Two of these gears turn a robot's wrist drive through 90 degrees at 1:1, at 1,870 rpm and 5.5 N m at peak; that makes 2,000 a year. From the point where the axes cross, each sits on a 20 mm shaft with a 3 x 3 x 10 mm key between 37 and 48 mm, and rests on a 0.5 mm shim before a stop at 50 mm: a shoulder on the reducer's input shaft, the 27 mm inner ring of a ball bearing on the other. On the reducer's side the hub also turns in a 34 mm bore, from 34 mm on. A smaller gear pair nests inside: its gear reaches 20 mm from the crossing at 16 mm radius, and its 15.5 mm hub goes on to 26.5 mm. On one of the two shafts that inner drive needs a 10 x 19 x 5 mm bearing between 27 and 32 mm. The housing is cored to 57 mm and filled with grease, and one gear goes in through a bore machined to 56 mm; backlash is 0.08 mm a pair.

The room decides this gear, not its strength. Module 2 with 26 teeth gives a 52 mm pitch circle and about 54.8 mm over the tips, which leaves 1.1 mm to the cored wall all round, and 0.6 mm in the 56 mm bore through which one gear goes in. On a mean radius of 23 mm, 5.5 N m make 240 N, only about 50 MPa at the tooth root with a face of 7.5 mm. I still case-harden 16MnCr5, for wear.

The front is hollowed to a depth of 22.3 mm from the crossing, which clears the inner gear by 2.3 mm. Behind it a 17 mm bore passes that gear's hub and forms the shoulder for the 19 mm bearing seat. The rest is bored 20 mm for the shaft.

The keyway runs in from the back and ends in a 24 mm groove, so the slotting tool never touches the bearing seat. Only one of the two gears needs that seat, but with it in both, there is one part to make and stock.

The model, in CadQuery:

```python
"""Large bevel."""

import math
import cadquery as cq

LEAD = 0.5  # lead-in chamfer
BEVEL_MODULE = 2
BEVEL_BACKLASH = 0.08

teeth, width = 26, 7.5
hub = ((32, 48), (26, 49.5))
bore = ((17, 27), (19, 32), (20, 49.5))
keyway = (3, bore[2][0] / 2 + 1.4, 35, 49.5)  # the keyway ends short of the bearing seat
relief = (24, 33, 36)

cone_distance = teeth * BEVEL_MODULE / math.sqrt(2)


def on_back_cone(height):
    """The point (r, z) of a mitre gear's large end that lies height above the pitch cone."""
    return (cone_distance + height) / math.sqrt(2), (cone_distance - height) / math.sqrt(2)


def involute(pitch_radius, radius):
    """How far a 20 degree flank has turned at radius since the pitch circle, in radians."""
    angles = [math.acos(min(pitch_radius * math.cos(math.radians(20)) / r, 1)) for r in (radius, pitch_radius)]
    return math.tan(angles[0]) - angles[0] - math.tan(angles[1]) + angles[1]


def bevel_flank():
    """Root, foot, pitch point and tip of the flank on the +y side of the gap on +x, as (height, across) at the large end."""
    pitch = cone_distance
    root = pitch - 1.2 * BEVEL_MODULE
    radii = (root, max(root + 0.4, pitch * math.cos(math.radians(20))), pitch, pitch + 1.3 * BEVEL_MODULE)
    halves = [(math.pi * BEVEL_MODULE / 4 + BEVEL_BACKLASH / 4) / pitch + involute(pitch, r) for r in radii]
    return [(r * math.cos(a) - pitch, r * math.sin(a)) for r, a in zip(radii, halves)]


def rim(factor):
    """The outline of a tooth gap, scaled about the apex."""
    left = [(x * factor, y * factor) for x, y in bevel_flank()]
    right = [(x, -y) for x, y in left]
    plane = cq.Plane(origin=on_back_cone(0)[:1] + (0,) + on_back_cone(0)[1:], xDir=(1, 0, -1), normal=(1, 0, 1))
    plane.origin = plane.origin * factor
    return (
        cq.Workplane(plane)
        .moveTo(*left[0])
        .lineTo(*left[1])
        .threePointArc(left[2], left[3])
        .lineTo(*right[3])
        .threePointArc(right[2], right[1])
        .lineTo(*right[0])
        .close()
        .val()
    )


# The outer and inner contour of the blank
tip, back, small = on_back_cone(BEVEL_MODULE), on_back_cone(-1.4 * BEVEL_MODULE), 1 - width / cone_distance
face, recess, heel = round(small * tip[1], 2), round(small * back[1], 1), round(back[1], 2)
(hub_d, hub_end), (neck_d, top) = hub
(small_d, small_end), (seat_d, seat_end), (bore_d, _) = bore
outer = [
    (round(small * tip[0], 2), face),
    (round(tip[0], 2), round(tip[1], 2)),
    (round(back[0], 2), heel),
    (hub_d / 2, heel),
    (hub_d / 2, hub_end - LEAD),
    (hub_d / 2 - LEAD, hub_end),
    (neck_d / 2, hub_end),
    (neck_d / 2, top - LEAD),
    (neck_d / 2 - LEAD, top),
]
inner = [
    (round(small * tip[0] - 0.4, 1), face),
    (round(small * back[0] - 0.4, 1), recess),
    (small_d / 2 + LEAD, recess),
    (small_d / 2, recess + LEAD),
    (small_d / 2, small_end - LEAD),
    (small_d / 2 + LEAD, small_end),
    (seat_d / 2, small_end),
    (seat_d / 2, seat_end),
    (bore_d / 2, seat_end),
    (bore_d / 2, top - LEAD),
    (bore_d / 2 + LEAD, top),
]
gear = cq.Workplane("XZ").polyline(outer + inner[::-1]).close().revolve(360, (0, 0, 0), (0, 1, 0))

gap = cq.Solid.makeLoft([rim(0.96 - width / cone_distance), rim(1.03)], True)
gaps = [gap.rotate(cq.Vector(0, 0, 0), cq.Vector(0, 0, 1), 360 * k / teeth) for k in range(teeth)]
gear = gear.cut(cq.Workplane(obj=cq.Compound.makeCompound(gaps)))

key_width, key_to, key_start, key_end = keyway
gear = gear.cut(
    cq.Workplane("XY", origin=(0, 0, key_start))
    .box(key_to, key_width, key_end - key_start, centered=(False, True, False))
)

relief_d, relief_start, relief_end = relief
gear = gear.cut(
    cq.Workplane("XY", origin=(0, 0, relief_start)).circle(relief_d / 2).extrude(relief_end - relief_start)
)

result = gear
```
